Front panel for the small control module that sets a heating carriage's speed and direction. Take x from the module's middle, z up from the underside of its floor, and depth back from the chassis front, which the panel lies against. The opening runs from x = -59.5 to 59.5 and up to z = 198.5. The chassis has M4 threads at x = 0, z = 182 in its front, and at x = ±36, depth 18 in its floor, reached from below. The panel carries a 72 mm square meter (68 mm cut-out) at x = 0, z = 132. At z = 46 sit a speed control at x = -26, turning 270 degrees under a 33 mm knob, and a three-position switch at x = 26, 45 degrees a step. Both have M10 x 0.75 bushes. The markings must survive gloves and grime. We need 200 a year.

Everything is cut in one flat blank: 2 mm 5052-H32, which folds at a 2 mm inside radius without cracking. The panel is 118 mm wide and ends at z = 197.2, so it drops into the opening with a small gap all round.

Its lower edge folds back under the floor as a 29 mm lip. Two screws go up through the lip, which also stiffens the edge below the controls. Only one screw, at the top, then shows in front.

The cut-outs follow the instruments: 68 mm square for the meter, 10.3 mm for the bushes, 4.5 mm for the M4 screws. Markings are engraved, since print would rub off. Eleven ticks at 27 degrees make the speed scale and three mark the switch, all between 20.5 and 24 mm radius, outside the 33 mm knob. The panel is anodised.

The part in CadQuery (millimetres):

```python
"""Travel panel. x and z are the brief's; y runs back, with the panel's face at y = 20 and the chassis front at y = 22."""

import cadquery as cq

BOX_H = 200
TRAVEL_W = 122
PANEL_T = 2
PANEL_Y = 20
METER_CUT = 68
METER_Z = 132
KNOB_Z = 46
TRAVEL_KNOBS = (-26, 26)
CATCH_Z = 182
LIP_SCREW_Y = 40
CLEAR = {3: 3.4, 4: 4.5, 5: 5.5, 6: 6.6, 8: 9, 10: 11, 12: 13.5, 16: 17.5}
BOTH = (-1, 1)


def folded(y, top, back, thickness, radius):
    """The section of a bent sheet: up the front face at y, and back along a lip under z = 0."""
    bend = y + thickness + radius
    return (
        cq.Workplane("YZ")
        .moveTo(y, top)
        .lineTo(y, radius)
        .tangentArcPoint((bend, -thickness), relative=False)
        .lineTo(back, -thickness)
        .lineTo(back, 0)
        .lineTo(bend, 0)
        .tangentArcPoint((y + thickness, radius), relative=False)
        .lineTo(y + thickness, top)
        .close()
    )


def lip_screws(width):
    return [side * (width / 2 - 25) for side in BOTH]


TICK_FROM, TICK_TO = 20.5, 24


def ticks(knobs):
    """(x, angle) of each engraved tick: a scale round the speed knob, three positions round each switch."""
    return [(knobs[0], 225 - 27 * k) for k in range(11)] + [(x, a) for x in knobs[1:] for a in (45, 90, 135)]


width = TRAVEL_W
meters = (0,)
knobs = TRAVEL_KNOBS
catches = (0,)

front = cq.Workplane("XZ", origin=(0, PANEL_Y, 0))

plate = (
    folded(PANEL_Y, BOX_H - 2.8, LIP_SCREW_Y + 9, PANEL_T, 2)
    .extrude(width / 2 - 2, both=True)
    .copyWorkplane(front)
    .pushPoints([(x, METER_Z) for x in meters])
    .rect(METER_CUT, METER_CUT)
    .cutBlind(-PANEL_T)
    .copyWorkplane(front)
    .pushPoints([(x, KNOB_Z) for x in knobs])
    .hole(10.3, PANEL_T)
    .copyWorkplane(front)
    .pushPoints([(x, CATCH_Z) for x in catches])
    .hole(CLEAR[4], PANEL_T)
    .copyWorkplane(cq.Workplane("XY"))
    .pushPoints([(x, LIP_SCREW_Y) for x in lip_screws(width)])
    .hole(CLEAR[4], PANEL_T)
)

for x, a in ticks(knobs):
    tick = (
        cq.Workplane("XZ", origin=(x, PANEL_Y, KNOB_Z))
        .transformed(rotate=(0, 0, a))
        .center((TICK_FROM + TICK_TO) / 2, 0)
        .box(TICK_TO - TICK_FROM, 0.3, 0.6)
    )
    plate = plate.cut(tick)

result = plate
```
